- This link joins a robot's forearm-roll drive to its wrist-pitch drive; 1,000 a year.
- Datum: the point where the roll axis (z) crosses the pitch axis (x).
- Roll drive: its 44 mm output flange seats at z = 71, with six M3 screws and one 4 mm dowel on a 35 mm circle. The 50 mm gear behind it fills z = 76.5 to 98, where a fixed 56 mm tube ends.
- Pitch drive: 50 mm across, slides in from x = −11 and reaches x = 40. It has six 3.5 mm lugs at its mouth and five radial M2.5 threads 3.3 mm inside, under a 5 mm spring band.
- The next link has a 56 mm drum beyond x = −11.5 and swings 128° each way.
- A 4.1 mm cable runs from the roll axis to the pitch drive's rear.
- Loads: 15 N m bending at the roll end; 19 N m peak about either axis.
- No screws or cables may show; the surface is wiped clean.

The two drives sit at right angles and a cable has to pass between them, so the link is a bent hollow. I investment cast it in A356-T6 and machine both ends. A core forms the passage that no cutter could reach.

The tube runs on the roll axis, then slants off to positive x and flows into the drum. That leaves the other side free for the next link's swing. Both ends are 56 mm across, to run flush with their neighbours.

An internal ledge, 10 mm thick behind the flange's seat, takes the six M3 threads. A 9 mm slot through it, toward the neck, lets the cable leave the axis. Beyond the seat, a 51.2 mm skirt turns round the gear without touching it.

The pitch drive's 50 mm bore leaves 3 mm of wall, and 2.5 mm under the band. Bending in the 3.5 mm tube, with the pitch drive's 19 N m peak on top of the 15 N m, is only 34,000 / (π × 26.25² × 3.5) = 4.5 MPa, so casting sets the walls.

The part in build123d (millimetres):

```python
"""Forearm. J3 to J6 are the robot's elbow, forearm roll, wrist pitch and tool roll axes."""

import math
from dataclasses import dataclass
from functools import cache
from typing import NamedTuple
from build123d import *

FOREARM_LENGTH = 231  # J3 to J5
WRIST_DRUM_END = 11
ELBOW_TUBE_END = 133
SEAM = 0.5
FOREARM_R = 28
BAND_WIDTH, BAND_THICK, BAND_GROOVE = 5, 0.5, 5.3  # the seam ring that hides the radial screws
BAND_LIP = 0.8  # keeps it on the link's end
RADIAL_SCREW_SETBACK, HEAD_SUNK = BAND_LIP + BAND_WIDTH / 2, 0.1  # from the link's end, and under the seam ring
RIM_EDGE = 0.2  # the break on both sides of a seam, which leaves the lip 0.6 of land
LINE_WIDTH, LINE_DEEP = 0.6, 0.3  # the faint lines where a drum runs into its neck


class Row(NamedTuple):
    """A control section of a link. X is the pitch axis and Z runs along the link; the section stands on a line in the XZ plane."""
    x_in: float  # its end on the side of the drum and the slanted face
    z_in: float
    x_out: float  # its end on the link's back
    z_out: float
    half: float  # half width in Y
    wall: float
    widest: float = 0.5  # where it is widest, from the inner end
    full_in: float = 2  # 2 is an ellipse, 3 a full curve
    full_out: float = 2
    ridge: float = 0  # slope at the crease along the back


def drum(r, wall, *stations):
    """Sections of a cylinder about X, each by its x on the inner and on the outer side."""
    return tuple(Row(a, r, b, -r, r, wall) for a, b in stations)


def tube(r, wall, *stations):
    """Sections of a cylinder about Z, each by its z on the inner and on the outer side."""
    return tuple(Row(-r, a, r, b, r, wall) for a, b in stations)


FOREARM_FOOT = FOREARM_LENGTH - ELBOW_TUBE_END
FOREARM_ROWS = (  # from the wrist down to J4
    *drum(FOREARM_R, 4, (-WRIST_DRUM_END,) * 2, (6, 16), (17, 37)), *drum(FOREARM_R, 3, (22, 43)),
    Row(24, 29, 47, -23, FOREARM_R, 3, 0.5, 2.2, 2.2),
    Row(23, 33, 54, 9, FOREARM_R, 3, 0.45, 2.8, 2.5, 0.1),
    Row(16, 39, 49, 36, 27.5, 3, 0.4, 2.8),
    Row(1, 47, 34, 54, 27.5, 3, 0.4, 2.6),
    Row(-24, 58, FOREARM_R, 66, FOREARM_R, 3),
    *tube(FOREARM_R, 3.5, (63, 73), (70, 80), (84, 88), (FOREARM_FOOT - SEAM,) * 2))
SECTIONS_A_ROW, SECTION_POINTS = 3, 24
CORE_PRINT = 12  # how far the hollow runs on past each mouth
PITCH = {2: 0.4, 2.5: 0.45, 3: 0.5, 4: 0.7, 5: 0.8}
CLEARANCE = {2: 2.4, 2.5: 2.9, 3: 3.4, 4: 4.5, 5: 5.5, 6: 6.6}  # ISO 273, medium
CAP_HEAD = {2: (3.8, 1.5), 3: (5.5, 2.5), 4: (7, 3), 5: (8.5, 4)}  # ISO 4762: head, key
TORX_HEAD, HEAD_PLAY = {2: (3.8, 0.3), 2.5: (4.7, 0.4), 3: (5.5, 0.4)}, 0.2  # ISO 14581: head and its rim; its play in the countersink
SEAT_PLAY = 0.02
EDGE = 0.3  # lead-in chamfer, and edge break
REGISTER_DEEP = 1.2
BOSS_THICK = 2  # of the flexspline
RING_PROUD = 0.5  # the output bearing's inner ring, over the outer one
BALL_BEARING_WIDTH, BEARING_LIP, WAVE_WASHER_HIGH = 4, 0.8, 0.7
FRONT_WALL = 5.5
COVER_SPIGOT = 1.5
WINDING_ROOM = 0.8
LUG_WIDTHS, NOTCH_WIDTHS, LUG_HIGH = (6, *[5] * 5), (6, *[5.5] * 5), 3.5  # a drive's shoulder; the first lug is its key as well
TUBE_STEP = 1
TUBE_PLAY = 1
TUBE_BEARING_WIDTH = 3
TUBE_SEAL = (4, 3)
GUARD_GRIP = 2
GUARD_LIP = 1
SHAFT_STEP = 0.2
OUTPUT_SENSOR_ROOM = 1.3
OUTPUT_RING_THICK = 1.2
RING_GAP = 0.4
BOARD_THICK = 1.6
BOARD_MARGIN = 2.5
PLUG_PITCH, SENSOR_LEADS = 2, 6  # JST PHD; the leads of a motor's Hall sensors and thermistor
BRIDGE_THICK = 0.8
FLANGE_SCREW_SUNK = 3.2
FLANGE_SCREW = 8
FLANGE_SEAT = 2
DOWEL_D = 4
DOWEL_ANGLE = 180
DOWEL_HOLE = 5.5
LEDGE_THICK, LEDGE_TO_DOME, LEDGE_LAND, CABLE_SLOT = 10, 25, 4, 9
LEDGE_INSET, LEDGE_EDGE, CAST_ROOT = 1.8, 1.5, 0.6  # its rim lies in the wall; radii of cast edges and corners
SKIRT_PLAY = 1.2  # of the driven link round the gear
NOSE_WIDTH = 5
NOSE_D = 50.2


@dataclass(eq=False)
class Drive:
    """One size of hollow drive. Z points to the output, and z = 0 is the circular spline's face toward the motor."""
    name: str
    size: int
    od: float  # circular spline, bearing and housings
    bolt_circle: float
    bolts: int
    register: float
    spline_width: float
    cup_length: float
    cup_bore: float
    cup_circle: float
    cup_screw: tuple  # thread, length
    clamp: tuple  # the clamp plate's diameter and thickness
    roller_circle: float
    bearing_width: float
    flange_d: float
    flange_thick: float
    flange_circle: float
    flange_angles: tuple
    tube_d: float
    front_bearing: tuple  # bore, outside
    rear_bearing: tuple
    tube_bearing: tuple
    stator_d: float
    stator_bore: float
    stack: float
    winding: float  # height of the end windings
    slots: int
    cover_flange: float
    bolt_length: float
    brake_d: float
    brake_width: float
    pillar: float
    board_d: float
    bus_plug_r: float
    motor_plug_r: float
    phase_pins: int  # contacts side by side for each phase of the motor
    lead_slot: tuple  # in the rear cover: its inner and outer radius
    radial_screw: tuple  # thread, length
    link_r: float
    bearing_back: float = 0  # how far the output bearing's outer ring reaches back round the cup
    nose: bool = False  # it lies wholly inside its link, and hangs on the nose ring
    variant: str = ""  # the first word of the pieces that are its own
    own: tuple = ()

    def called(self, piece):
        return f"{self.variant if piece in self.own else self.name} {piece}"

    def __post_init__(self):
        self.pitch_d = 2.54 * self.size
        self.mouth_d = NOSE_D if self.nose else self.od
        self.land_d = self.tube_d + TUBE_STEP
        self.shaft_bore = self.land_d + TUBE_PLAY
        self.collar_d = self.front_bearing[0] + 2
        self.rotor_seat = self.front_bearing[0] - SHAFT_STEP
        self.tail_d = self.rear_bearing[0] - SHAFT_STEP
        self.disc_d = self.stator_d - 13.5
        self.cam_circle = (self.land_d + TUBE_SEAL[0] + self.collar_d) / 2
        self.brake_circle = self.brake_d - 5.6
        self.pillar_circle = self.board_d - 2 * BOARD_MARGIN
        self.lead_r = self.stator_d / 2 - 3.6
        self.plug_columns = math.ceil(self.phase_pins / 2) * 3 + SENSOR_LEADS // 2
        self.slot_length = PLUG_PITCH * self.plug_columns + 4
        self.hub_d = self.tube_d + 3
        self.board_bore = self.hub_d + 1
        self.bridge_span = self.pillar_circle * math.sin(math.pi / PILLARS)
        self.bridge_r = self.pillar_circle / 2 * math.cos(math.pi / PILLARS)
        self.flange_grip = self.flange_thick - FLANGE_SCREW_SUNK
        self.z_bearing_back = self.cup_length - self.bearing_back
        self.z_bearing_front = self.cup_length + self.bearing_width
        self.z_output = self.z_bearing_front + RING_PROUD
        self.z_ledge = self.z_output + self.flange_thick
        self.z_clamp = self.cup_length - BOSS_THICK - self.clamp[1]
        self.z_pilot = self.z_clamp + 0.5  # short of the cup screws' heads
        self.z_front_bearing = -REGISTER_DEEP - BEARING_LIP
        self.z_stack = -FRONT_WALL - WINDING_ROOM - self.winding
        self.z_leads = self.z_stack - self.stack - self.winding
        self.z_cover = self.z_leads - 0.7
        self.z_housing_end = self.z_cover - COVER_SPIGOT
        self.z_brake = self.z_housing_end - self.cover_flange
        self.z_washer = self.z_brake + BEARING_LIP
        self.z_rear_bearing = self.z_washer + WAVE_WASHER_HIGH + BALL_BEARING_WIDTH
        self.z_brake_hub = self.z_brake - 4.5
        self.z_board = self.z_brake - self.pillar
        self.z_output_ring = self.z_board + OUTPUT_SENSOR_ROOM
        self.z_carrier = self.z_output_ring + OUTPUT_RING_THICK + RING_GAP
        self.z_tube_bearing = self.z_carrier + TUBE_BEARING_WIDTH
        self.z_shaft_end = self.z_tube_bearing + 2 * RING_GAP
        self.z_hub_end = self.z_board - 0.4
        self.z_tube_end = self.z_hub_end - EDGE - GUARD_GRIP
        self.z_tube_front = self.z_ledge - GUARD_LIP


PILLARS = 3
WRIST = Drive("Wrist", 14, od=50, bolt_circle=44, bolts=6, register=38, spline_width=4.5, cup_length=12.5, cup_bore=11, cup_circle=17,
              cup_screw=(3, 18), clamp=(24.5, 2), roller_circle=35, bearing_width=9, flange_d=44, flange_thick=5, flange_circle=35,
              flange_angles=tuple(range(30, 360, 60)), tube_d=7, front_bearing=(17, 23), rear_bearing=(12, 18), tube_bearing=(7, 11),
              stator_d=38, stator_bore=24, stack=12, winding=2, slots=12, cover_flange=2, bolt_length=45, brake_d=36, brake_width=10, pillar=14,
              board_d=48, bus_plug_r=20.2, motor_plug_r=20.2, phase_pins=1, lead_slot=(12.5, 21.5), radial_screw=(2.5, 8), link_r=FOREARM_R)
Z_NOSE = WRIST.z_bearing_front + NOSE_WIDTH  # J6 lies wholly inside the wrist link, which ends here


def across(x, z=0, neck=1):
    """A pitch drive's frame in a link."""
    return Plane((x, 0, z), x_dir=(0, 0, neck), z_dir=(x, 0, 0)).location


def along(z, way):
    """A roll drive's frame in a link."""
    return Plane((0, 0, z), x_dir=(1, 0, 0), z_dir=(0, 0, way)).location


J4_CUP = along(FOREARM_FOOT, -1)
J5_SEAT = across(-WRIST_DRUM_END)
UP, DOWN = (Align.CENTER, Align.CENTER, Align.MIN), (Align.CENTER, Align.CENTER, Align.MAX)
OVER = Rot(180, 0, 0)


def half_section(*corners):
    """The sketch of a turned piece from its corners (diameter, z); a third number chamfers that corner."""
    points = [Vector(c[0] / 2, c[1]) for c in corners]
    outline = []
    for k, (corner, point) in enumerate(zip(corners, points)):
        neighbours = points[k - 1], points[(k + 1) % len(points)]
        outline += [point + (n - point).normalized() * corner[2] for n in neighbours] if len(corner) > 2 else [point]
    with BuildSketch(Plane.XZ) as sketch:
        with BuildLine():
            Polyline(*outline, close=True)
        make_face()
    return sketch.sketch


def ring_section(bore, outside, z0, z1):
    return half_section((bore, z0), (outside, z0), (outside, z1), (bore, z1))


def circle_of(diameter, count, z=0, start=0):
    """Places on a bolt circle, facing +Z; count may be the angles themselves."""
    angles = count if isinstance(count, tuple) else [start + 360 * k / count for k in range(count)]
    return [Rot(0, 0, a) * Pos(diameter / 2, 0, z) for a in angles]


def facing_back(places):
    return [place * OVER for place in places]


def radial_places(d, diameter, end=0):
    """The radial screws under a seam ring, facing outward: between the through bolts, but not under the link's neck."""
    return [place * Rot(0, 90, 0) for place in circle_of(diameter, d.bolts, end - RADIAL_SCREW_SETBACK)[1:]]


def lugs(d, widths=LUG_WIDTHS):
    """The angle and width of each lug or notch, between the radial screws; the key lets a drive in one way only."""
    return [(180 / d.bolts + 360 * k / len(widths), width) for k, width in enumerate(widths)]


def lug_sketch(d, widths, play=0):
    with BuildSketch() as star:
        for angle, width in lugs(d, widths):
            with PolarLocations(d.mouth_d / 2 - 1, 1, angle):
                Rectangle(d.link_r - d.mouth_d / 2 + 3, width - play, align=(Align.MIN, Align.CENTER))
    return star.sketch


def thread_depth(thread, engaged):
    return engaged + 1.5 * PITCH[thread] + 0.05


def drill_depth(thread, engaged):
    return thread_depth(thread, engaged) + 2 * PITCH[thread]


def tapped_hole(thread, engaged):
    """A blind tapped hole down from z = 0, for a screw that goes in so far."""
    core, tapped, drilled = thread - PITCH[thread], thread_depth(thread, engaged), drill_depth(thread, engaged)
    with BuildPart() as hole:
        revolve(half_section((0, 0), (thread, 0), (thread, -tapped), (core, -tapped), (core, -drilled), (0, -drilled - 0.18 * core)), Axis.Z)
    return hole.part


def inset(rows):
    """The rows of the hollow: each end of a row moves in by its wall, square to the link's outline."""
    sides = []
    for column, way in ((0, 1), (2, -1)):
        points = [Vector(row[column], row[column + 1]) for row in rows]
        normals = [(b - a).normalized().cross(Vector(0, 0, way)) for a, b in zip(points, points[1:])]
        mitres = [a + b for a, b in zip(normals[:1] + normals, normals + normals[-1:])]
        moved = [p + m * (2 * row.wall / m.dot(m)) for p, m, row in zip(points, mitres, rows)]
        moved[0] += (points[0] - points[1]).normalized() * CORE_PRINT  # the hollow runs out of both mouths
        moved[-1] += (points[-1] - points[-2]).normalized() * CORE_PRINT
        sides.append(moved)
    return tuple(Row(a.X, a.Y, b.X, b.Y, row.half - row.wall, *row[5:]) for a, b, row in zip(*sides, rows))


def faired(rows):
    """Close sections on the cubic B-spline that has the rows as its control points."""
    net = [[2 * a - b for a, b in zip(rows[0], rows[1])], *rows, [2 * a - b for a, b in zip(rows[-1], rows[-2])]]
    sections = []
    for span in range(len(rows) - 1):
        for t in (step / SECTIONS_A_ROW for step in range(SECTIONS_A_ROW)):
            weights = (1 - t) ** 3, 3 * t ** 3 - 6 * t * t + 4, -3 * t ** 3 + 3 * t * t + 3 * t + 1, t ** 3
            sections.append(Row(*(sum(w * v for w, v in zip(weights, column)) / 6 for column in zip(*net[span:span + 4]))))
    return [*sections, rows[-1]]


def outline(row):
    """One section of a link, closed at its back."""
    inner, outer = Vector(row.x_in, 0, row.z_in), Vector(row.x_out, 0, row.z_out)
    middle, side = inner + (outer - inner) * row.widest, Vector(0, row.half, 0)
    step, points = 2 * math.pi / SECTION_POINTS, []
    for k in range(SECTION_POINTS + 1):
        c, s = math.cos(k * step), math.sin(k * step)
        full, depth = (row.full_out, outer - middle) if c > 0 else (row.full_in, middle - inner)
        reach = (abs(c) ** full + abs(s) ** full) ** (-1 / full) / (1 + row.ridge * abs(s) * max(c, 0) ** 2)
        points.append(middle + (depth * c + side * s) * reach)
    crease = (outer - middle) * row.ridge
    return Wire([Edge.make_spline(points, [(side - crease) * step, (side + crease) * step], parameters=list(range(len(points))), scale=False)])


@cache
def skin(rows):
    """Lofted with its crease in the YZ plane, and turned back."""
    return Solid.make_loft([outline(row).transformed((0, 0, 90)) for row in faired(rows)]).transformed((0, 0, -90))


def ledge(d, r, thick, flare):
    """The cast ring in a driven link to which the output flange is screwed, open toward the neck for the cable."""
    bore = d.flange_circle / 2 - LEDGE_LAND
    with BuildPart() as ring:
        with BuildSketch(Plane.XY.offset(d.z_ledge - FLANGE_SEAT - 1)):
            Circle(r - LEDGE_INSET if thick == LEDGE_TO_DOME else 2 * r)
            Circle(bore, mode=Mode.SUBTRACT)
            if flare:
                side = [(x, CABLE_SLOT / 2 + (x - bore) * math.tan(math.radians(flare))) for x in (bore / 2, r)]
                Polygon(*((x, -y) for x, y in side), *side[::-1], align=None, mode=Mode.SUBTRACT)
            else:
                Rectangle(2 * r, CABLE_SLOT, align=(Align.MIN, Align.CENTER), mode=Mode.SUBTRACT)
        extrude(amount=FLANGE_SEAT + 1 + thick)
        fillet(ring.edges(), LEDGE_EDGE)
    return ring.part


def ledge_screw_places(d):
    return facing_back(circle_of(d.flange_circle, d.flange_angles, d.z_ledge))


def dowel_places(d, z):
    return circle_of(d.flange_circle, 1, z, DOWEL_ANGLE)


def rim_break(r, z, outward):
    """The section that the chamfer mill takes off the outside of a mouth."""
    step, outside = outward * RIM_EDGE, 2 * (r + RIM_EDGE)
    return half_section((2 * r - 4 * RIM_EDGE, z + step), (outside, z + step), (outside, z - 2 * step))


def cup_cut(d):
    """What is machined out of a driven link: the skirt round the gear, its rim, the flange's seat, its threads and its dowel hole."""
    skirt, floor = d.od + SKIRT_PLAY, d.z_ledge - FLANGE_SEAT
    with BuildPart() as cut:
        revolve(half_section((0, 0), (skirt + 2 * (EDGE + SEAM), 0), (skirt, SEAM + EDGE), (skirt, floor), (d.flange_d, floor, EDGE),
                             (d.flange_d, d.z_ledge), (0, d.z_ledge)), Axis.Z)
        revolve(rim_break(d.link_r, SEAM, -1), Axis.Z)
        with Locations(*ledge_screw_places(d)):
            add(tapped_hole(3, FLANGE_SCREW - d.flange_grip))
        with Locations(*dowel_places(d, d.z_ledge)):
            Cylinder((DOWEL_D + SEAT_PLAY) / 2, DOWEL_HOLE, align=UP)
    return cut.part


def seat_steps(d):
    """Diameter and depth of each step of a drive's bore. That of J6 narrows round its board and screws, where the link narrows too."""
    board = BOARD_THICK + 0.4 - d.z_board
    if not d.nose:
        return [(d.od, board + BRIDGE_THICK)]
    return [(NOSE_D, Z_NOSE), (d.od, Z_NOSE - d.z_brake + 4), (d.board_d + 0.8, Z_NOSE + board), (d.pillar_circle + CAP_HEAD[2][0] + 0.8, Z_NOSE + board + 2.2)]


def seat_cut(d):
    """What is machined out of a link that holds a drive: its bore, its rim, the seam ring's groove, the lugs' notches and the radial holes."""
    groove = 2 * (d.link_r - BAND_THICK)
    with BuildPart() as cut:
        revolve(half_section((0, EDGE), (d.mouth_d + 4 * EDGE, EDGE), (d.mouth_d, -EDGE), (0, -EDGE)), Axis.Z)
        for diameter, depth in seat_steps(d):
            Cylinder(diameter / 2, depth, align=DOWN)
        revolve(rim_break(d.link_r, 0, 1), Axis.Z)
        revolve(ring_section(groove, 2 * d.link_r + 2, -BAND_LIP - BAND_GROOVE, -BAND_LIP), Axis.Z)
        extrude(lug_sketch(d, NOTCH_WIDTHS), LUG_HIGH, both=True)
        with Locations(*radial_places(d, groove - 2 * HEAD_SUNK)):
            add(torx_hole(d.radial_screw[0], d.link_r - d.od / 2))
    return cut.part


def torx_hole(thread, depth):
    """For a screw whose top lies at z = 0."""
    (head, rim), hole = TORX_HEAD[thread], CLEARANCE[thread]
    with BuildPart() as cut:
        revolve(half_section((0, 0.2), (head + HEAD_PLAY, 0.2), (head + HEAD_PLAY, HEAD_PLAY / 2 - rim), (hole, (hole - head) / 2 - rim),
                             (hole, -depth), (0, -depth)), Axis.Z)
    return cut.part


class Link(NamedTuple):
    rows: tuple
    cups: tuple  # (frame, drive, outer radius, depth of the ledge) of each output that it is screwed to
    seats: tuple  # (frame, drive) of each drive that it holds
    lines: tuple = ()  # (section of the skin, z from which on it shows) of each faint line
    flare: float = 0  # of its cable slots, toward the neck


FOREARM = Link(FOREARM_ROWS, ((J4_CUP, WRIST, FOREARM_R, LEDGE_THICK),), ((J5_SEAT, WRIST),))


def faint_line(row, start):
    """A shallow groove along one section of the skin."""
    inner, outer = Vector(row.x_in, row.z_in), Vector(row.x_out, row.z_out)

    def grown(by):
        step = (outer - inner).normalized() * by
        return Face(outline(Row(*tuple(inner - step)[:2], *tuple(outer + step)[:2], row.half + by, *row[5:])))
    with BuildPart() as groove:
        extrude(grown(1) - grown(-LINE_DEEP), LINE_WIDTH / 2, both=True)
        split(bisect_by=Plane.XY.offset(start))
    return groove.part


def lined_skin(link, rows):
    with BuildPart() as body:
        add(skin(rows))
        for section, start in link.lines:
            add(faint_line(faired(link.rows)[section], start), mode=Mode.SUBTRACT)
    return body.part


def cored_room(link):
    """The hollow of a link as it is cast."""
    with BuildPart() as room:
        add(skin(inset(link.rows)))
        for frame, d, r, thick in link.cups:
            with Locations(frame):
                add(ledge(d, r, thick, link.flare), mode=Mode.SUBTRACT)
            if thick == LEDGE_THICK:  # it meets the wall square
                fillet(room.edges(Select.NEW), CAST_ROOT)
    return room.part


link = FOREARM

with BuildPart() as shell:
    add(lined_skin(link, link.rows))
    add(cored_room(link), mode=Mode.SUBTRACT)
    for frame, d, *_ in link.cups:
        with Locations(frame):
            add(cup_cut(d), mode=Mode.SUBTRACT)
    for frame, d in link.seats:
        with Locations(frame):
            add(seat_cut(d), mode=Mode.SUBTRACT)

result = shell.part
```
